- Back of a child's two-thumb controller: finger grips, battery bay. 50,000 a year; falls of 0.85 m.
- Datum: seam centre, y up, z toward the player.
- Seam outline, smooth, mirrored in x: (0,−47.5)(25,−46.7)(37,−44.5)(46.5,−39.5)(53,−31)(56.6,−19.5)(58.3,−5)(58.2,9)(56.6,25.5)(53.4,36)(47.7,42.4)(39,45.2)(26,46.9)(0,47.5).
- Front case: lip 1.08 mm inside the outline, 1.2 deep; 5 mm bosses end at z 0, (±39,35)(±13,−38.5), for 2.2 × 8 screws.
- Board underside: z −6.1.
- Three AAA cells along y, x −12, 0, 12, axes z −15.45.
- Contacts 0.3 × 10.5 mm, backs at y ±24.9: 22.4 wide at (6,−)(−6,+), 10.4 wide at (−12,−)(12,+); 2.6 mm tails pass the floor.
- Cover: 42 × 2 mm, y −30.5 to 33.5, outside z −23; slides 2.5 mm. Hook 24 × 1.2, reach 2.4. Sleeve 4.8 mm at (0,30) to z −16.8; 2.2 mm screw to z −12.
- Infrared window: 30 × 5.5 mm under the seam, ends leaning 4°, 2.6 mm ears at y 43.2; push 30 N.

The cells set the depth. Their bay opens backward, with its floor at z −10.3 and 1.5 mm thick, so 2.7 mm remain between floor and board for the folded contact tails. Two hollow grips reach z −35 beside the bay and give the fingers a hold without thickening the middle.

I mould it in ABS with 1.5 mm walls. Ribs between the cells keep them apart. Rails at the bay's ends hold the contact plates, which slide in from the open side. Inside corners of the bay have radii of about 0.75 mm, because a fall throws the cells against them. Plain slits for the contacts would cut a square corner between the floor and the end walls, which take the cells' blow endways. That corner has a radius of 0.4 mm; the 0.3 mm plates still fit in their 0.5 mm slits, with their upper edge 0.2 mm off the wall and about 0.05 mm off the floor. The slots for their tails pass through the radius.

A cell put in the wrong way round can leak, and the middle one lies opposite to its neighbours. So plus and minus are sunk 0.3 mm into the floor toward each cell's ends: plus at the upper end for the outer cells, at the lower end for the middle one. They lie 13 mm from the bay's middle, where the slack springs don't hide them.

The cover lies flush in a 2 mm recess. Its hook goes under the case's 1.5 mm skin, and a long pocket lets its sleeve slide. The recess's ledge and the pocket's wall are trimmed to the body: left square, the ledge's two upper corners would stand about 0.75 mm out of the sloping skin.

The screw wells end 2 mm below the seam, which leaves 6 mm of each 8 mm screw for the front bosses. Behind each ear of the window stands a 3 × 1.5 mm post, tied to the wall by a 1 mm web, that takes the finger's push.

The model, in build123d:

```python
"""Rear case."""

import functools
import math
from build123d import *

DRAFT = 1  # on walls and bosses
CORE_DRAFT = 0.6  # on ribs, deep cores and bores
SHUT_OFF = 4  # where the two halves of a mould shut on each other
CASE_X, CASE_Y = 58.3, 47.5
BACK_WALL = 1.5
BAY_FLOOR = 1.5
BAY_CORNER = BAY_FLOOR / 2  # radius in the cell bay's inside corners
SLIT_CORNER = 0.4  # radius between floor and end walls, in the contacts' slits
CASE_OUTLINE = [(0, -CASE_Y), (25, -46.7), (37, -44.5), (46.5, -39.5), (53, -31), (56.6, -19.5), (CASE_X, -5), (58.2, 9), (56.6, 25.5), (53.4, 36), (47.7, 42.4), (39, 45.2), (26, 46.9), (0, CASE_Y)]
FACE_Z, BACK_Z = 11, -23
FACE_ROWS = [(0, 0), (3.1, 0.4), (5.9, 1.8), (7.9, 4.2), (9.2, 7), (10, 10), (10.5, 13.1), (10.85, 16.2), (FACE_Z, 19.3)]  # height, inset from the outline
BACK_ROWS = [(0, 0), (-5.4, 0.7), (-10.5, 2.7), (-15.1, 5.8), (-19.3, 9.6), (BACK_Z, 14)]
GRIP_X = 37
GRIP_ROWS = [(-12, -7, 27, 60), (-23, -9, 23, 49), (-31.5, -12.5, 17, 33), (-35, -17, 8, 18)]  # height, centre, width, length
LIP_H, LIP_INSET, LIP_PLAY = 1.2, 1.08, 0.15
CASE_SCREWS = [(-39, 35), (39, 35), (-13, -38.5), (13, -38.5)]
CASE_PILOT, CASE_CLEAR, CASE_WELL, CASE_BOSS_D, CASE_SCREW_Z = 1.75, 2.6, 5.2, 4.8, -2  # for 2.2 mm screws
WINDOW_W = 30
WINDOW_H = 5.5
WINDOW_EAR_Y = 43.2
WINDOW_POST_W, WINDOW_POST_T, WINDOW_WEB = 3, 1.5, 1  # behind each ear, and the web that ties it to the wall
CELL_L = 44.3
CELL_PITCH = 12
CELL_Z = -15.45
CELL_FLOOR = -10.3
CELLS = [(-CELL_PITCH, 1), (0, -1), (CELL_PITCH, 1)]  # x, the way that its plus end points
MARK_Y, MARK_L, MARK_W, MARK_DEPTH = 13, 4, 0.8, 0.3  # plus and minus, clear of the slack springs
COVER_W, COVER_ENDS, COVER_T, COVER_SCREW_Y = 42, (-30.5, 33.5), 2, 30
COVER_HOOK_W = 24
COVER_HOOK_L = 2.4
COVER_HOOK_T = 1.2
COVER_SLIDE = COVER_HOOK_L + 0.1
COVER_SCREW_L = 11
COVER_NECK_L = 6.2
COVER_SLEEVE_D = 4.8
COVER_SEAT = BACK_Z + COVER_NECK_L
CONTACT_T = 0.3
CONTACT_W = 10.4
EMBOSS_H = 0.7
TAIL_W = 2.6
SPRING_L = 4.2
CELL_END = (CELL_L + SPRING_L + EMBOSS_H) / 2 + CONTACT_T  # the bay's end walls
CONTACTS = {"Bridge contact": [(CELL_PITCH / 2, -1), (-CELL_PITCH / 2, 1)], "End contact": [(-CELL_PITCH, -1), (CELL_PITCH, 1)]}  # x, end of the bay


def mirrored(half):
    """A whole outline from its right half."""
    return half + [(-p[0], *p[1:]) for p in reversed(half) if p[0]]


def outline(points, inset=0.0, radius=0.0):
    """A polygon drawn in by inset, with rounded corners."""
    turn = sum(a[0] * b[1] - a[1] * b[0] for a, b in zip(points, points[1:] + points[:1]))
    with BuildSketch(mode=Mode.PRIVATE) as shape:
        Polygon(*(points if turn > 0 else points[::-1]), align=None)
        if inset:
            offset(amount=-inset, kind=Kind.INTERSECTION)
        if radius:
            fillet(shape.vertices(), radius)
    return shape.sketch


def lean(height, degrees=DRAFT):
    """How far a drafted wall moves over that height."""
    return abs(height) * math.tan(math.radians(degrees))


def post(d, z0, z1, draft=DRAFT):
    """A boss or core pin, d across at z0, that narrows toward z1."""
    return Solid.make_cone(d / 2, d / 2 - lean(z1 - z0, draft), abs(z1 - z0), Plane((0, 0, z0), z_dir=(0, 0, z1 - z0)))


def pin(d, z0, z1):
    """A plain cylinder between two heights."""
    return Solid.make_cylinder(d / 2, abs(z1 - z0), Plane((0, 0, min(z0, z1))))


def block(x0, x1, y0, y1, z0, z1):
    return Solid.make_box(abs(x1 - x0), abs(y1 - y0), abs(z1 - z0), Plane((min(x0, x1), min(y0, y1), min(z0, z1))))


def prism(sketch, z0, z1, draft=0):
    """A sketch raised from z0 to z1, narrowing by its draft."""
    with BuildPart(mode=Mode.PRIVATE) as body:
        with BuildSketch(Plane.XY.offset(z0)):
            add(sketch)
        extrude(amount=z1 - z0, taper=draft)
    return body.part


def case_outline(inset=0.0):
    with BuildSketch(mode=Mode.PRIVATE) as shape:
        with BuildLine():
            Spline(*[(x * (1 - inset / CASE_X), y * (1 - inset / CASE_Y)) for x, y in mirrored(CASE_OUTLINE) + CASE_OUTLINE[:1]], tangents=((1, 0), (1, 0)), tangent_scalars=(1, 1))
        make_face()
    return shape.sketch


@functools.cache
def pillow(way, depth=0.0):
    """The transmitter's body in front of (way 1) or behind (way -1) the seam, depth under the skin."""
    rows = FACE_ROWS if way > 0 else BACK_ROWS
    with BuildPart(mode=Mode.PRIVATE) as body:
        for k, (z, inset) in enumerate(rows):
            (z0, inset0), (z1, inset1) = rows[max(k - 1, 0)], rows[min(k + 1, len(rows) - 1)]
            slope = math.atan2(inset1 - inset0, abs(z1 - z0)) if k else 0
            sink, draw = (depth, depth * math.tan(math.pi / 4 - slope / 2)) if k == len(rows) - 1 else (depth * math.sin(slope), depth * math.cos(slope))
            with BuildSketch(Plane.XY.offset(z - way * sink)):
                add(case_outline(inset + draw))
        loft()
    return body.part


@functools.cache
def grip(side, depth=0.0):
    """A finger grip on the transmitter's back."""
    with BuildPart(mode=Mode.PRIVATE) as body:
        for k, (z, y, width, length) in enumerate(GRIP_ROWS):
            last = k == len(GRIP_ROWS) - 1
            draw = depth * (0.6 if last else 1)
            with BuildSketch(Plane.XY.offset(z + depth * (1 if last else 0.2 * k))):
                with Locations((side * GRIP_X, y)):
                    Ellipse(width / 2 - draw, length / 2 - 1.2 * draw)
        loft()
    return body.part


def cell_room(grow=0.0):
    """The outline of the cell bay between its end walls."""
    with BuildSketch(mode=Mode.PRIVATE) as shape:
        Rectangle(3 * CELL_PITCH + 1 + 2 * grow, 2 * (CELL_END + grow))
    return shape.sketch


def contact_width(name):
    return CONTACT_W + CELL_PITCH * (name == "Bridge contact")


def cover_recess():
    return block(-COVER_W / 2 - 0.15, COVER_W / 2 + 0.15, COVER_ENDS[0] - 0.1, COVER_ENDS[1] + COVER_SLIDE + 1, BACK_Z - 1, BACK_Z + COVER_T)


def window_notch():
    """It narrows from the seam downward, as the window does."""
    with BuildSketch(mode=Mode.PRIVATE) as shape:
        with Locations((0, WINDOW_EAR_Y)):
            Rectangle(WINDOW_W + 0.2, CASE_Y + 1 - WINDOW_EAR_Y, align=(Align.CENTER, Align.MIN))
    return prism(shape.sketch, 0, -WINDOW_H - 0.1, SHUT_OFF)


def cell_bay(ledge):
    """The cell bay's walls and floor as one block on the cover's ledge, rounded at its foot and along its shoulders."""
    (low, high), top = COVER_ENDS, CELL_FLOOR + BAY_FLOOR
    (half, end, _), slope = cell_room(1.6).bounding_box().max, lean(top - ledge, CORE_DRAFT)
    with BuildPart(mode=Mode.PRIVATE) as bay:
        with BuildSketch(Plane.XZ) as section:
            add(outline(mirrored([(half, ledge), (half - slope, top)])))
            fillet(section.vertices().group_by(Axis.Y)[-1], BAY_CORNER + BAY_FLOOR)
        extrude(amount=end, both=True)
        with BuildSketch(Plane.YZ):
            add(outline(mirrored([(end, ledge), (end - slope, top)])))
        extrude(amount=end, both=True, mode=Mode.INTERSECT)
        add(block(-COVER_W / 2 - 1.2, COVER_W / 2 + 1.2, low - 1.2, high + COVER_SLIDE, ledge - 0.6, ledge + 1.5))
        fillet(bay.edges(Select.NEW), BAY_CORNER)
    return bay.part


def cell_pocket(ledge, length):
    """The room for the cells, with a rib between each two and all its corners rounded."""
    with BuildPart(mode=Mode.PRIVATE) as pocket:
        with BuildSketch(Plane.XY.offset(CELL_FLOOR)):
            RectangleRounded(3 * CELL_PITCH + 1, length, BAY_CORNER + 0.25)
        extrude(amount=ledge - CELL_FLOOR, taper=-CORE_DRAFT)
        with BuildSketch(Plane.XY.offset(CELL_FLOOR)):
            with GridLocations(CELL_PITCH, 1, 2, 1):
                SlotOverall(CELL_L - 12, 1.45, rotation=90)
        extrude(amount=CELL_Z - CELL_FLOOR, taper=CORE_DRAFT, mode=Mode.SUBTRACT)
        fillet(pocket.faces().sort_by(Axis.Z)[-1].edges(), BAY_CORNER)
    return pocket.part


low = COVER_ENDS[0]
ledge, rail, slit, hook = BACK_Z + COVER_T, 1.5, 0.5, COVER_HOOK_W / 2 + 0.2
with BuildPart() as case:
    add([pillow(-1), grip(-1), grip(1)])
    add([pillow(-1, BACK_WALL), grip(-1, BACK_WALL), grip(1, BACK_WALL)], mode=Mode.SUBTRACT)
    add(prism(case_outline(LIP_INSET - LIP_PLAY), -LIP_H - 0.15, 0), mode=Mode.SUBTRACT)

    # Cell bay, with a ledge for its cover
    add(cell_bay(ledge) & pillow(-1, BACK_WALL / 2))  # trimmed, so that the ledge's corners stay inside the skin
    add(cover_recess(), mode=Mode.SUBTRACT)
    add(block(-hook, hook, low - 2.3, low + COVER_SLIDE + COVER_HOOK_T + 0.2, BACK_Z + BACK_WALL, ledge + 1.5 + BAY_CORNER), mode=Mode.SUBTRACT)
    add(cell_pocket(ledge, 2 * (CELL_END - rail)), mode=Mode.SUBTRACT)
    with BuildPart(mode=Mode.PRIVATE) as slits:  # the contacts slide in behind rails
        with BuildSketch(Plane.XY.offset(CELL_FLOOR)):
            for name, places in CONTACTS.items():
                for x, end in places:
                    with Locations((x, end * CELL_END)):
                        Rectangle(contact_width(name) + 0.1, 2 * slit)
                    with Locations((x, end * (CELL_END - rail))):
                        Rectangle(contact_width(name) - 2.2, 2 * rail - slit)
        extrude(amount=ledge - CELL_FLOOR, taper=-CORE_DRAFT)
        with BuildSketch(Plane.YZ) as section:  # they end at the end walls, which are rounded into the floor
            add(outline(mirrored([(CELL_END + lean(ledge - CELL_FLOOR, CORE_DRAFT), ledge), (CELL_END, CELL_FLOOR)])))
            fillet(section.vertices().group_by(Axis.Y)[-1], SLIT_CORNER)
        extrude(amount=2 * CELL_PITCH, both=True, mode=Mode.INTERSECT)
    add(slits.part, mode=Mode.SUBTRACT)
    for x, end in sum(CONTACTS.values(), []):  # slots for the contacts' tails, through that radius too
        add(block(x - TAIL_W / 2 - 0.2, x + TAIL_W / 2 + 0.2, end * CELL_END, end * (CELL_END - 1.1), CELL_FLOOR - SLIT_CORNER, CELL_FLOOR + BAY_FLOOR), mode=Mode.SUBTRACT)
    with BuildSketch(Plane.XY.offset(CELL_FLOOR)):  # plus and minus, sunk into the floor under each cell
        for x, way in CELLS:
            with Locations((x, MARK_Y), (x, -MARK_Y)):
                Rectangle(MARK_L, MARK_W)
            with Locations((x, way * MARK_Y)):
                Rectangle(MARK_W, MARK_L)
    extrude(amount=MARK_DEPTH, mode=Mode.SUBTRACT)

    # A pocket in which the cover's sleeve slides, and the boss for its screw
    with BuildSketch(mode=Mode.PRIVATE) as pocket:
        with Locations((0, COVER_SCREW_Y + COVER_SLIDE / 2)):
            SlotCenterToCenter(COVER_SLIDE, COVER_SLEEVE_D + 0.5, rotation=90)
    add(prism(offset(pocket.sketch, 1.2, mode=Mode.PRIVATE), ledge, COVER_SEAT + 1.2, CORE_DRAFT) & pillow(-1, BACK_WALL / 2))
    add(prism(pocket.sketch, ledge, COVER_SEAT, CORE_DRAFT), mode=Mode.SUBTRACT)
    with Locations((0, COVER_SCREW_Y)):
        deep = BACK_Z + COVER_SCREW_L + 0.8
        add(post(CASE_BOSS_D, COVER_SEAT, deep + 1.2))
        add([post(CASE_PILOT + 0.05, COVER_SEAT, deep, 0.55), post(CASE_PILOT + 0.7, COVER_SEAT, COVER_SEAT + 0.4, 42)], mode=Mode.SUBTRACT)

    # Notch for the infrared window, and the posts behind its ears, each tied to the wall by a web under the ear
    add(window_notch(), mode=Mode.SUBTRACT)
    for top, width, depth in ((-1.5, WINDOW_POST_W, WINDOW_POST_T), (-WINDOW_H - 0.3, WINDOW_WEB, CASE_Y - WINDOW_EAR_Y + WINDOW_POST_T)):
        with BuildSketch(Plane.XY.offset(top)):
            with Locations(*[(side * (WINDOW_W / 2 + 1.4), WINDOW_EAR_Y - 0.15 - WINDOW_POST_T) for side in (-1, 1)]):
                Rectangle(width, depth, align=(Align.CENTER, Align.MIN))
        posts = extrude(amount=-12, taper=-CORE_DRAFT, mode=Mode.PRIVATE)
        add(posts & pillow(-1, BACK_WALL / 2))

    # Screw wells, each with a socket for the front case's boss
    add(Part() + [Pos(x, y) * post(CASE_WELL + 3.4, BACK_Z, 1.2) for x, y in CASE_SCREWS] - (block(-70, 70, -60, 60, BACK_Z - 1, -3) - pillow(-1, BACK_WALL / 2)))
    with Locations(*CASE_SCREWS):
        add(post(CASE_WELL + 0.6, BACK_Z - 1, CASE_SCREW_Z, 0.8), mode=Mode.SUBTRACT)
        add(post(CASE_BOSS_D + 0.9, 1.2, 0, 12), mode=Mode.SUBTRACT)
        add(pin(CASE_CLEAR, CASE_SCREW_Z, 0), mode=Mode.SUBTRACT)

result = case.part
```
